- Covers the left hip of a life-size humanoid figure whose legs don't move. It carries only its own weight, but visitors see it from close by.
- Datum: centre of the pelvis plate's top face; x to the figure's left, y back, z up, in mm.
- Pelvis plate: 256 (x) × 140 (y), with M5 threads at x 119, y ±24, open from above during assembly.
- Front and rear centre shields: their edges run through x, z = 29, −187; 52, −101; 100, 21; 112, 49. The seam should be fine and even.
- Thigh: a rounded column that ends at z −59. At z −91 it spans x 30 to 199 and y −103 to 85. The shell should arch over it and lie close.
- The hips should look darker than the silver legs.
- Ten a year.

This is a doubly curved skin with an inner ledge, wanted ten times a year. Powder-printed PA12 gives both in one piece without a mould, and takes the gunmetal paint.

The wall is 4 mm. The widest line lies 209 mm from the figure's middle, and at the lower edge the gap to the thigh's outer side is about 5 mm. The lower edge is a smooth arch. It rises from beside the shields to 73 mm below the plate's top over the thigh, then falls again on the outside. The edge toward the shields follows their line with a 0.4 mm seam.

A ledge 8 mm thick and 66 mm wide runs in from the wall and lies on the outer 18 mm of the pelvis plate. Two 5.5 mm holes at x 119, y ±24 take M5 screws from above, so no fastener shows on the outside. The ledge merges into half the wall's thickness, which keeps the outer skin unbroken.

CAD program (build123d, mm):

```python
"""Left hip shell. The brief's datum, the centre of the pelvis plate's top face, lies here at x = 0, y = 0, z = PELVIS_Z = 1191."""

import math
from collections import namedtuple
from functools import cache
from build123d import *

CLEAR = {2: 2.4, 3: 3.4, 4: 4.5, 5: 5.5, 6: 6.6, 8: 9}  # clearance holes
LEAN_Z = 1290
WALL = 4
SEAM = 0.4
DOME = math.radians(85)  # the arc along which the sections of a domed skin are spaced
PELVIS = [(1000, -186, 186, -110, 94, 2.7), (1045, -208, 208, -120, 102, 2.7), (1088, -209, 209, -123, 104, 2.7), (1130, -202, 202, -124, 106, 2.6),
          (1168, -190, 190, -124, 107, 2.7), (1204, -171, 171, -119, 105, 2.8), (1236, -149, 149, -111, 100, 3)]
SHIELD = [(29, 1004), (52, 1090), (100, 1212), (112, 1240)]  # its left edge
SHIELD_FACE = [(24, 1010), (40, 1095), (82, 1212)]
HIP_EDGE = [(34, 1004), (66, 1048), (106, 1090), (146, 1115), (174, 1118), (196, 1105), (230, 1074)]  # the arch over a thigh
PELVIS_TOP = [(-140, 1214), (-100, 1220), (-20, 1240)]  # dips at the front: y, z
PELVIS_DIP = [(20, 1240), (84, 1226), (140, 1226)]  # and at the back
LEDGE_T = 8
HIP_TAB = (119, 24)
Size = namedtuple("Size", "flange flange_t pcd flange_n flange_m body depth out_z out_d out_pcd out_n out_m in_z in_d in_pcd shaft motor stack winding gap rotor can brake")
SIZES = {25: Size(115, 9, 102, 12, 4, 90, 27.5, 21, 76, 57, 12, 4, 33.5, 42, 35.5, 35, 85, 13, 5.5, 63, 51, 97, 25),
         20: Size(95, 8, 84, 12, 3, 74, 25.5, 19, 62, 46, 8, 4, 31.5, 34, 27.5, 26, 70, 10, 5, 51, 40, 82, 25),
         17: Size(84, 7, 74, 12, 3, 64, 28.5, 20, 54, 40, 12, 3, 35.5, 32, 25.5, 24, 60, 10, 4.5, 43, 33, 72, 0),
         14: Size(74, 7, 64, 8, 3, 54, 26, 19, 45, 34, 8, 3, 32.5, 27, 20.5, 18, 50, 8, 4, 35, 26, 62, 0)}
ADAPTER_D = 84
ADAPTER_T = 10
Yoke = namedtuple("Yoke", "r reach back height flange screws pin")
YOKES = {25: Yoke(62, 70, 37, 70, 114, [(25, 25), (-18, 33), (-44, 25)], (4, 36)), 20: Yoke(52, 64, 27, 60, ADAPTER_D, [(25, 25), (-8, 35), (-35.5, 0)], (9, 35))}
PELVIS_Z = LEAN_Z - YOKES[25].reach - ADAPTER_T - SIZES[20].out_z


def mirrored(half):
    """A closed outline from its left half."""
    return [*half, *[(-x, z) for x, z in reversed(half) if x]]


def prism(plane, points, start, end, radius=0):
    """An outline on a plane, drawn out from start to end along its normal."""
    with BuildPart() as bar:
        with BuildSketch(plane.offset(start)) as outline:
            with BuildLine():
                Polyline(*points, close=True)
            make_face()
            if radius:
                fillet(outline.vertices(), radius)
        extrude(amount=end - start, dir=plane.z_dir)
    return bar.part


def curved(plane, curve, corners=(), start=-400, end=400):
    """A smooth line on a plane, closed in itself or over straight corners, and drawn out along its normal."""
    with BuildPart() as bar:
        with BuildSketch(plane.offset(start)):
            with BuildLine():
                Spline(*curve, periodic=not corners)
                if corners:
                    Polyline(curve[-1], *corners, curve[0])
            make_face()
        extrude(amount=end - start, dir=plane.z_dir)
    return bar.part


def from_front(points, depth, radius=0):
    """An outline (x, z), drawn from far ahead back to y = depth."""
    return prism(Plane.XZ, points, -depth, 300, radius)


def from_side(points, start=-400, end=400, radius=0):
    """An outline (y, z), drawn across x."""
    return prism(Plane.YZ, points, start, end, radius)


def slab(x=(-500, 500), y=(-500, 500), z=(0, 2200)):
    return Solid.make_box(x[1] - x[0], y[1] - y[0], z[1] - z[0], Plane((x[0], y[0], z[0])))


def row_at(rows, z):
    """The row at any height, on curves that pass through the given rows and never overshoot them."""
    rates = [[(v - u) / (b[0] - a[0]) for u, v in zip(a, b)] for a, b in zip(rows, rows[1:])]
    slopes = [rates[0], *([2 * p * q / (p + q) if p * q > 0 else 0 for p, q in zip(a, b)] for a, b in zip(rates, rates[1:])), rates[-1]]
    k = max(0, min(sum(r[0] <= z for r in rows) - 1, len(rows) - 2))
    h = rows[k + 1][0] - rows[k][0]
    t = (z - rows[k][0]) / h
    return [(1 + 2 * t) * (1 - t) ** 2 * a + t * (1 - t) ** 2 * h * p + t * t * (3 - 2 * t) * b + t * t * (t - 1) * h * q
            for a, b, p, q in zip(rows[k], rows[k + 1], slopes[k], slopes[k + 1])]


def skin(rows, inset=0, span=None, step=26, features=(), domed=False):
    """A smooth upright solid through rows, or the one that lies inset within it. Under a domed top the sections close up."""
    low, high = span or (rows[0][0], rows[-1][0])
    count, around, sections = max(round((high - low) / step), 4), 52 if features else 32 if len(rows[0]) > 6 else 20, []
    for k in range(count + 1):
        z = low + (high - low) * (math.sin(DOME * k / count) / math.sin(DOME) if domed else k / count)
        row, above = row_at(rows, z), row_at(rows, z + 1)
        x0, x1, y0, y1 = (row[i] + inset * math.hypot(1, above[i] - row[i]) * (1 if i % 2 else -1) for i in range(1, 5))
        points, middle = [], row[6] if len(row) > 6 else (y0 + y1) / 2
        for j in range(around):  # from the middle of the back; closer together on a face
            turn = 2 * math.pi * j / around
            turn += 0.6 * math.sin(turn) * bool(features)
            r = (abs(math.sin(turn)) ** row[5] + abs(math.cos(turn)) ** row[5]) ** (-1 / row[5])
            x, y = (x0 + x1 + (x1 - x0) * r * math.sin(turn)) / 2, middle + (y1 - middle if math.cos(turn) > 0 else middle - y0) * r * math.cos(turn)
            if math.cos(turn) < 0:
                y -= sum(h * math.exp(-((abs(x) - fx) / w) ** 2 - ((z - fz) / (over if z > fz else under)) ** 2) for fx, fz, w, under, over, h in features)
            points.append((x, y, z))
        sections.append(Wire([Edge.make_spline(points, periodic=True, parameters=list(range(around + 1)))]))
    return Solid.make_loft(sections)


@cache
def pelvis_shell():
    top = PELVIS[-1][0]
    with BuildPart() as shell:
        add(skin(PELVIS))
        add(skin(PELVIS, -5, (1002, top - 2)) & from_front(mirrored(SHIELD_FACE), -60, 6))
        add(skin(PELVIS, WALL, (PELVIS[0][0] - 1, top + 1)), mode=Mode.SUBTRACT)
        add([from_side([*PELVIS_TOP, (-140, 1240)]), from_side([*PELVIS_DIP, (140, 1240)])], mode=Mode.SUBTRACT)
        add(slab(z=(980, HIP_EDGE[0][1])), mode=Mode.SUBTRACT)
        for side in (1, -1):
            add(curved(Plane.XZ, [(side * x, z) for x, z in HIP_EDGE], [(side * HIP_EDGE[k][0], 980) for k in (-1, 0)]), mode=Mode.SUBTRACT)
    return shell.part


def pelvis_tab(x, y):
    """A ledge that lies on the pelvis plate."""
    return slab(x, y, (PELVIS_Z, PELVIS_Z + LEDGE_T)) & skin(PELVIS, WALL / 2, (PELVIS_Z - 20, PELVIS_Z + 25))


side = 1

whole = pelvis_shell()
beside = prism(Plane.XZ, [(SHIELD[0][0] + SEAM, 980), *[(x + SEAM, z) for x, z in SHIELD], (300, 1240), (300, 980)], -300, 300)
with BuildPart() as shell:
    add(whole & beside)
    add(pelvis_tab((HIP_TAB[0] - 9, 300), (-HIP_TAB[1] - 9, HIP_TAB[1] + 9)))
    with Locations(*[(HIP_TAB[0], y, PELVIS_Z) for y in (-HIP_TAB[1], HIP_TAB[1])]):
        Hole(CLEAR[5] / 2, LEDGE_T + 1)
    if side < 0:
        mirror(about=Plane.YZ, mode=Mode.REPLACE)

result = shell.part
```
